- Bottom plate of a 55 kg benchtop machine that stretches wafer tape. It joins feet, pillars and covers, and carries the electrics.
- Datum: lift axis and top face; operator at −y.
- Feet: M10 studs at (±160, −220) and (±160, 200).
- Pillars, 12 × 40, at (±192, −182) and (±192, 258.5), each with two M5 end threads 20 apart in y.
- Cover screws, M3, 6 below the top: on the sides (x ±198) at y −197.5, −182, 43 and 274; at the rear (y 278.5) at x 0, ±80 and ±160.
- The console slides on from the front, 397 wide inside. Ahead of y −213 its sides can't spring.
- The lift screw's lower bearing has a 34 mm pilot and four M4 screws on a 42 mm circle, at 45° to the axes, and must find its own centre.
- The ball nut reaches 33.5 from the axis and dips 5 below the top.
- Two buffers, M6, at (±46, 0) take 2,000 N together.
- A servo drive over x 154 to 194, y −130 to 5 needs cooling air.
- M5 from above: electrical panel at x −110, −40, 80 and 150, y 152; drive bracket at x 161 and 187, y −147.
- M4 from above: heater relay at x 71.2 and 118.8, y −205; hose clamps at x −188.5 and −158.5, y 10 and 140; twelve cable ties and eight earth screws, at the places listed in the program.
- M3 from above: interface board at x −145 and −75, y −3, 62 and 127; air valve at x −169 and −153, y −124; heater terminal at (100, −130).
- 60 a year.

The plate ties the frame together and stops the lift when it overruns downward. It is milled from 15 mm 6061 and anodised. It weighs about 9 kg; steel would weigh three times that.

The buffers push it down between the pillars. With well, slot and holes taken off, 280 mm of width is left, so the stress is 2,000 × 182 × 258.5 / 440.5 / (280 × 15² / 6) ≈ 20 MPa.

- **Width:** 396 leaves the console 0.5 a side. The nose is 393 wide, which leaves 2 where the console is stiff.
- **Middle:** a well 70 across and 7 deep clears nut and nipple. The 35 mm bore lets the bearing's 34 mm pilot settle on the screw.
- **Edge threads:** the pillar screws are sunk 5.3 from below. The M3 threads lie 9 above the underside, so 2.2 mm of metal stays between them and the heads' pockets. The wall is thinnest at y −197.5 and 274, where they pass the screws' 5.5 mm holes: 5.5 − 2.75 − 1.5 = 1.25 mm.
- **Air:** ten slots of 34 × 7 lie under the drive.

The part in FreeCAD (millimetres):

```python
"""Base. The origin lies on the lift axis in the underside; the top face is at z = 15."""

import math
import FreeCAD as App
import Part
from FreeCAD import Vector


def polar(r, angle):
    return r * math.cos(math.radians(angle)), r * math.sin(math.radians(angle))


def circle_of(r, count, start=0):
    return [polar(r, start + k * 360 / count) for k in range(count)]


PITCH = {3: 0.5, 4: 0.7, 5: 0.8, 6: 1, 8: 1.25, 10: 1.5, 12: 1.75}
CORE = {3: 2.5, 4: 3.3, 5: 4.2, 6: 5, 8: 6.8, 10: 8.5, 12: 10.2}
CLEAR = {3: 3.4, 4: 4.5, 5: 5.5, 6: 6.6, 8: 9}
COUNTERBORE = {3: 6.5, 4: 8, 5: 10, 6: 11, 8: 14.5}
SIDES = (-1, 1)
UP = Vector(0, 0, 1)
DOWN = Vector(0, 0, -1)
REAR = Vector(0, 1, 0)
WIDTH = 400
SHEET = 1.5
CONSOLE_X, CONSOLE_PLAY = WIDTH / 2 - SHEET, 0.5  # the console slides over the frame with so much play a side, 0.4 once it is coated
INNER_X = CONSOLE_X - CONSOLE_PLAY
DECK_REAR = 280
BASE_Z, BASE_T, BASE_FRONT = 60, 15, -284  # the underside's height above the bench, as for the cover screws; thickness; front edge
BASE_RELIEF, BASE_RAMP_Y, BASE_CORNER = 1.5, (-213, -203), 4  # the base is narrower where the console's welded sides can't spring
BASE_REAR = DECK_REAR - SHEET
PILLAR_T = 12
PILLAR_W = 40
PILLAR_X, PILLAR_Y = INNER_X - PILLAR_T / 2, (-182, BASE_REAR - PILLAR_W / 2)
PILLAR_PITCH, PILLAR_EDGE_HOLE = 20, 15.5
PILLAR_SCREWS = [(s * PILLAR_X, y + k * PILLAR_PITCH / 2) for s in SIDES for y in PILLAR_Y for k in SIDES]
FEET = [(s * 160, y) for s in SIDES for y in (-220, 200)]
INTAKE_SLOTS, INTAKE_SIZE = [(174, -110 + 12 * k) for k in range(10)], (34, 7)
COVER_LOW_Z = 69
COVER_HIGH_Z = 249
COVER_Y = (PILLAR_Y[0], 43, PILLAR_Y[1] + PILLAR_EDGE_HOLE)
COVER_SCREWS = [(y, z) for y in COVER_Y for z in (COVER_LOW_Z, COVER_HIGH_Z)]
CONSOLE_SCREWS = [(PILLAR_Y[0] - PILLAR_EDGE_HOLE, z) for z in (COVER_LOW_Z, COVER_HIGH_Z)]
STRIP_BASE_SCREWS = [(80 * k, COVER_LOW_Z) for k in range(-2, 3)]
NUT_WELL = (70, 7)
FREE_PILOT = 34
FREE_SCREWS = circle_of(21, 4, 45)
FREE_BORE = FREE_PILOT + 1  # the free support finds its own place on the screw
BUFFERS = [(s * 46, 0) for s in SIDES]
PANEL_X = 20
PANEL_Y = 168
PANEL_FEET = [(16, x) for x in (-130, -60, 60, 130)]
DRIVE_X = 174
DRIVE_Y = -130
DRIVE_FEET = [(17, -13), (17, 13)]
SSR_AT = (95, -205)
SSR_PITCH = 47.6
SSR_SCREWS = [(SSR_AT[0] + s * SSR_PITCH / 2, SSR_AT[1]) for s in SIDES]
HEATER_BLOCK_AT = (100, -130)
BASE_TIES = {  # x, y and the bundle's turn from the y axis
    "mains rear": (184, 130, 0), "mains middle": (143, 20, 0), "mains front": (143, -70, 0), "mains relay": (143, -165, 0), "mains console": (122, -243, -60),
    "sensors right": (120, 62, 0), "sensors left": (0, 100, 90), "outputs": (-146, 160, 0),
    "console rear": (-90, -55, 20), "console front": (-60, -150, 0), "console left": (-100, -215, -30), "keys": (0, -262, 65)}
BASE_EARTHS = {"main": (140, 95), "stage": (65, -160), "heater": (48, -160), "left": (-125, -45), "right": (170, 65), "console": (-145, -255), "rear": (90, 245), "strip": (-80, 259)}
BOARD_AT = (-110, 62)
BOARD_HOLES = [(x, y) for x in (-35, 35) for y in (-65, 0, 65)]
BOARD_SCREWS = [(BOARD_AT[0] + x, BOARD_AT[1] + y) for x, y in BOARD_HOLES]
VALVE_AT = (-161, -115)
VALVE_HOLES = [(-8, -9), (8, -9)]
VALVE_SCREWS = [(VALVE_AT[0] + x, VALVE_AT[1] + y) for x, y in VALVE_HOLES]
HOSE_CLAMP_HOLES = [(-15, 0), (15, 0)]
BASE_HOSE_CLAMPS = [(-173.5, 10), (-173.5, 140)]
BASE_HOSE_SCREWS = [(x + u, y) for x, y in BASE_HOSE_CLAMPS for u, _ in HOSE_CLAMP_HOLES]


def level(points, z, out=UP):
    return [(Vector(x, y, z), out) for x, y in points]


def flanks(x, points):
    """Places on both sides, the left ones first; points are (y, z)."""
    return [(Vector(s * x, y, z), Vector(s, 0, 0)) for s in SIDES for y, z in points]


def drill(places, d, deep):
    return [Part.makeCylinder(d / 2, deep, point, -out) for point, out in places]


def tap_blind(places, size, deep):
    return drill(places, size, deep) + drill(places, CORE[size], deep + 3 * PITCH[size])


def sink(size):
    """Depth of the counterbore for a socket cap screw."""
    return size + 0.3


def counterbore(places, size, through):
    return drill(places, CLEAR[size], through) + drill(places, COUNTERBORE[size], sink(size))


def slot(x, y, length, width, height):
    r = width / 2
    a = length / 2 - r
    edges = [
        Part.LineSegment(Vector(x - a, y - r, 0), Vector(x + a, y - r, 0)),
        Part.Arc(Vector(x + a, y - r, 0), Vector(x + a + r, y, 0), Vector(x + a, y + r, 0)),
        Part.LineSegment(Vector(x + a, y + r, 0), Vector(x - a, y + r, 0)),
        Part.Arc(Vector(x - a, y + r, 0), Vector(x - a - r, y, 0), Vector(x - a, y - r, 0)),
    ]
    return Part.Face(Part.Wire([e.toShape() for e in edges])).extrude(Vector(0, 0, height))


BRACKET_FEET = [(PANEL_X + v, PANEL_Y - u) for u, v in PANEL_FEET] + [(DRIVE_X + v, DRIVE_Y - u) for u, v in DRIVE_FEET]

nose = INNER_X - BASE_RELIEF
right = [(nose - BASE_CORNER, BASE_FRONT), (nose, BASE_FRONT + BASE_CORNER),
         (nose, BASE_RAMP_Y[0]), (INNER_X, BASE_RAMP_Y[1]), (INNER_X, BASE_REAR)]
outline = [Vector(x, y, 0) for x, y in right + [(-x, y) for x, y in reversed(right)]]
base = Part.Face(Part.makePolygon(outline + outline[:1])).extrude(Vector(0, 0, BASE_T))

holes = [slot(x, y, *INTAKE_SIZE, BASE_T) for x, y in INTAKE_SLOTS]
holes += counterbore(level(PILLAR_SCREWS, 0, DOWN), 5, BASE_T)
holes += drill(level([(0, 0)], BASE_T), *NUT_WELL)
for size, points in ((FREE_BORE, [(0, 0)]), (10, FEET), (6, BUFFERS), (5, BRACKET_FEET),
                     (4, [*FREE_SCREWS, *SSR_SCREWS, *BASE_HOSE_SCREWS, *BASE_EARTHS.values(), *[tie[:2] for tie in BASE_TIES.values()]])):
    holes += drill(level(points, BASE_T), size, BASE_T)
holes += tap_blind(level([*VALVE_SCREWS, *BOARD_SCREWS, HEATER_BLOCK_AT], BASE_T), 3, 8)
holes += tap_blind(flanks(INNER_X, [(y, z - BASE_Z) for y, z in COVER_SCREWS + CONSOLE_SCREWS if z == COVER_LOW_Z]), 3, 8)
holes += tap_blind([(Vector(x, BASE_REAR, z - BASE_Z), REAR) for x, z in STRIP_BASE_SCREWS], 3, 8)

result = base.cut(holes).removeSplitter()
Part.show(result)
```
